This cover joins the right flank of a warehouse robot to its roof. Datum: the floor midway between the drive wheels; x forward, y to the right, z up.

- Ends: seams at x = 238 and x = -276.
- Flank below: outer face y = 289, top edge z = 235. Four ribs there, at x = -185, -132, 132 and 208, are bonded under a ledge that rises inward at 30 degrees.
- Front neighbour's wall, to be continued: through (281, 282) and (-180, 241) at z = 256, leaning in 1.2 degrees.
- Rear neighbour's corner: (-270, 329), foot z = 221.
- Roof slope: falls 34 degrees from y = 209, z = 346, and ends 3.5 inside that wall. Over the shoulder it falls 51 degrees from the line between (-173, 209) and (-233, 272), then 30 degrees from the line on to (-312, 260), both at z = 346, and ends 3.5 inside the shoulder.
- A camera, 124 x 29, looks squarely out of the face between (-180, 241) and (-270, 329), its centre 58 from the first point, z = 276.
- A lamp wraps onto the ledge: half width 82 at z = 235, 77 at z = 248, about x = 0.
- No payload; 100 a year.

Three faces meet in a hollow here: the ledge, the long side wall and the shoulder that swings out to the rear corner. Cut from flat sheet they would need three bonded joints in plain view. One thermoformed ABS shell has none, and its tool is cheap enough for 100 a year.

All three faces open toward the side, so the shell leaves its tool sideways. The wall is 3 mm. At the rear it turns about 6 mm round the corner, to the seam.

The openings are all cut square to the side wall, so the router needs one setting. They are a slot for the camera, 134 x 34 on the shoulder, and a notch in the ledge for the lamp. The shoulder stands 49 degrees off the side wall, so the cut runs aslant through it and leaves the camera 2 to 3 mm at the ends.

The slot is turned 1.4 degrees in the plane of the side wall. That wall leans 1.2 degrees and the slot's rear end lies 102 mm further out than its front end, so an unturned slot sinks 102 x tan 1.2 = 2.1 mm toward the front. There it would clear the camera's top by only 0.4 mm, too little for a formed cover. The turn lifts the front end by those 2.1 mm: over 2 mm stay free above and below, and the router keeps its one setting. The slot is longer than the shoulder allows ahead of the camera, so its front end runs a few millimetres into the side wall. Its rear end cuts about 1 mm past the rear corner and leaves a strip about 5 mm wide before the seam, the shell's weakest spot.

The top edge follows the roof's slopes and closes them. Along the side wall it rises from z = 300 at the front seam to 325.5, but over the shoulder the slopes meet the shell at 328 to 331. Sawn off level at 325.5, the shell would leave a slit up to 5 mm high and about 90 long above the camera. So the edge climbs there: to 328 at the side wall and 331.5 at 82 mm from it, then down to the rear corner. Under the steep slope the roof's sheet, 3 mm thick and ending 3.5 mm further in, reaches 3 / cos 51 - 3.5 x tan 51 = 0.4 mm below this edge. That shuts the slit, but barely: a formed cover can be off by more, and then a hairline stays open. If one shows on the first robot, this edge is routed 0.5 mm higher; the roof's top, 3.5 x tan 51 = 4.3 mm higher where it ends, still stands above it. The foot follows the flank at z = 235 and drops to 221 at the shoulder.

The model is in CadQuery.

```python
"""Right upper side cover.

The origin is the brief's, but y points to the left here, so the cover lies at negative y.
"""

import math
from itertools import combinations
import cadquery as cq

FAR = 500
BAND_Z = 95
EAVE_Z = 221
BELT_Z = 235
ROOF_Z = 346
FLANK_Y = 289
REAR_SEAM_X, FRONT_SEAM_X = -276, 238
SEAM = 0.5
THINNING = 0.12  # of a formed sheet over the sharpest edges of its tool
SKIN = 3  # wall of all covers
DRAFT, DRAFT_Z = 1.2, 256  # the side wall leans in from this height, the shoulder and the rear corner from EAVE_Z
TRIM_R = 3  # inside corners that the router leaves
TEMPLE = (281, 282)
WAIST, SHOULDER, HIP = (-180, 241), (-270, 329), (-393, 265)
ROOF_FRONT = [(232, 209), (-173, 209)]
ROOF_REAR = [(-173, 209), (-233, 272), (-312, 260)]
ROOF_SLOPE = 34
REAR_SLOPES = (51, 30)
LEDGE_SLOPE = 30
QUARTER = (-244, FLANK_Y)
PANEL_FOOT_X = 135
PANEL_TOP_X = 82
SIDE_LENS_TOP_Z = 248
SIDE_CAMERA_FROM_WAIST, SIDE_CAMERA_Z, SIDE_POCKET = 58, 276, (134, 34)


def sin(degrees):
    return math.sin(math.radians(degrees))


def cos(degrees):
    return math.cos(math.radians(degrees))


def facet(a, b, z=0, lean=0):
    """The plane through the level edge a-b at height z, leaning in by `lean`. Its y points up, its z outward."""
    along = (cq.Vector(*b) - cq.Vector(*a)).normalized()
    normal = cq.Vector(along.y * cos(lean), -along.x * cos(lean), sin(lean))
    return cq.Plane(cq.Vector(*a, z), along, normal)


def moved(plane, u=0, v=0, w=0):
    """The plane shifted along its own axes."""
    return cq.Plane(plane.toWorldCoords((u, v, w)), plane.xDir, plane.zDir)


def level(z):
    """The horizontal plane at height z."""
    return cq.Plane(cq.Vector(0, 0, z), cq.Vector(1, 0, 0), cq.Vector(0, 0, 1))


def pierce(plane, point, way):
    """Where the line through `point` meets the plane."""
    return point + way * ((plane.origin - point).dot(plane.zDir) / way.dot(plane.zDir))


def on(plane, x, z):
    """The point of the plane at the given x and z."""
    return pierce(plane, cq.Vector(x, 0, z), cq.Vector(0, 1, 0))


def meet(a, b, c):
    """The corner of three planes."""
    way = a.zDir.cross(b.zDir)
    return pierce(c, pierce(b, a.origin, way.cross(a.zDir)), way)


def reverse(plane):
    return cq.Plane(plane.origin, plane.xDir, plane.zDir * -1)


def outline(points, corners=()):
    """A polygon; `corners` are the numbers of the points that are rounded."""
    sketch = cq.Sketch().polygon([*points, points[0]])
    for k in corners:
        corner = cq.selectors.NearestToPointSelector((*points[k], 0))
        sketch = sketch.reset().vertices(corner).fillet(TRIM_R)
    return sketch.reset()


def faceted(planes, wall=0):
    """A block cut down to what lies `wall` behind all the planes."""
    block = cq.Workplane("XY").box(3 * FAR, 3 * FAR, 3 * FAR)
    for plane in planes:
        front = cq.Workplane(moved(plane, w=-wall)).box(8 * FAR, 8 * FAR, 8 * FAR, centered=(True, True, False))
        block = block.cut(front)
    return block


def hollow(planes, wall=0, thinner=0):
    """The air in front of all the planes, grown by `wall`: it is cut from a faceted block. Its edges are blunt, as the sheet thins over them."""
    bounds = [moved(plane, w=-wall) for plane in planes]
    for a, b in combinations(planes if wall else [], 2):
        along = a.zDir.cross(b.zDir)
        edge = meet(a, b, cq.Plane(a.origin, a.zDir, along))
        depth = thinner - wall * math.cos(a.zDir.getAngle(b.zDir) / 4) ** 2
        bounds.append(moved(cq.Plane(edge, along, a.zDir + b.zDir), w=depth))
    return faceted([reverse(plane) for plane in bounds])


SIDE_SLOPE = facet(*ROOF_FRONT, ROOF_Z, 90 - ROOF_SLOPE)
SHOULDER_SLOPE, HIP_SLOPE = [facet(a, b, ROOF_Z, 90 - slope) for a, b, slope in zip(ROOF_REAR, ROOF_REAR[1:], REAR_SLOPES)]
SIDE_WALL = facet(TEMPLE, WAIST, DRAFT_Z, DRAFT)
SHOULDER_WALL = facet(WAIST, SHOULDER, EAVE_Z, DRAFT)
HIP_WALL = facet(SHOULDER, HIP, EAVE_Z, DRAFT)
LEDGE = facet((0, FLANK_Y), QUARTER, BELT_Z, 90 - LEDGE_SLOPE)
FLANK = facet((0, FLANK_Y), QUARTER)
SIDE_EYE = moved(facet(WAIST, SHOULDER), SIDE_CAMERA_FROM_WAIST, SIDE_CAMERA_Z, -1)


def upper_side_body(wall):
    block = faceted([HIP_WALL, moved(facet((FAR, SHOULDER[1]), SHOULDER), w=SKIN)], wall)
    return block.cut(hollow([SIDE_WALL, SHOULDER_WALL, LEDGE], wall, THINNING))


WAIST_TOP = meet(SIDE_WALL, SHOULDER_WALL, SHOULDER_SLOPE)


def panel_edge(z):
    """Half the width of the lamp at that height."""
    return PANEL_FOOT_X + (PANEL_TOP_X - PANEL_FOOT_X) * (z - BAND_Z) / (BELT_Z - BAND_Z)


def upper_side_cuts():
    """All are made square to the side wall."""
    def seen(points):
        return [SIDE_WALL.toLocalCoords(p).toTuple()[:2] for p in points]

    ledge, shoulder = moved(LEDGE, w=-SKIN / 2), moved(SHOULDER_WALL, w=-SKIN / 2)
    front = cq.Plane(cq.Vector(FRONT_SEAM_X + 20, 0, 0), cq.Vector(0, 1, 0), cq.Vector(1, 0, 0))
    top = seen([
        meet(SIDE_WALL, SIDE_SLOPE, front),
        meet(SIDE_WALL, SIDE_SLOPE, SHOULDER_SLOPE),
        WAIST_TOP,
        meet(SHOULDER_WALL, SHOULDER_SLOPE, HIP_SLOPE),
        meet(SHOULDER_WALL, HIP_WALL, HIP_SLOPE),
    ])
    heel_x = meet(moved(SHOULDER_WALL, w=-SKIN), FLANK, level(BELT_Z)).x - TRIM_R
    heel, toe = (on(ledge, x, BELT_Z + 0.1) for x in (heel_x, FRONT_SEAM_X + 20))
    valley = LEDGE.zDir.cross(SHOULDER_WALL.zDir)
    foot = seen([pierce(level(EAVE_Z - 8), heel, valley), heel, toe])
    notch = seen([
        on(ledge, end * panel_edge(z), z)
        for end, z in ((1, EAVE_Z), (1, SIDE_LENS_TOP_Z), (-1, SIDE_LENS_TOP_Z), (-1, EAVE_Z))
    ])
    (u0, v0), (u1, v1) = seen([
        pierce(shoulder, moved(SIDE_EYE, end * SIDE_POCKET[0] / 2).origin, SIDE_EYE.zDir) for end in (1, -1)
    ])
    turn = math.degrees(math.atan2(v0 - v1, u0 - u1))  # keeps the slot level with the camera, though the side wall leans
    slot = (
        cq.Sketch()
        .push([((u0 + u1) / 2, (v0 + v1) / 2)])
        .rect(u0 - u1, SIDE_POCKET[1], turn)
        .reset()
        .vertices()
        .fillet(SIDE_POCKET[1] / 2 - 2)
        .reset()
    )
    return [
        slot,
        outline(foot + [(foot[2][0], -FAR), (foot[0][0], -FAR)], (1,)),
        outline(notch, (1, 2)),
        outline(top + [(2 * FAR, top[-1][1]), (2 * FAR, FAR), (top[0][0], FAR)]),
    ]


# the top is then trimmed along the roof's slopes
box = cq.Workplane("XY", origin=(REAR_SEAM_X + SEAM, -FAR, EAVE_Z)).box(
    FRONT_SEAM_X - REAR_SEAM_X - 2 * SEAM, 2 * FAR, ROOF_Z - EAVE_Z, centered=False
)

cover = upper_side_body(0).intersect(box).cut(upper_side_body(SKIN))
for sketch in upper_side_cuts():
    cutter = cq.Workplane(moved(SIDE_WALL, w=-SKIN - 0.5)).placeSketch(sketch).extrude(FAR + SKIN + 0.5)
    cover = cover.cut(cutter)

# drawn for the left side, the right cover is its mirror image
result = cover.mirror("XZ")
```
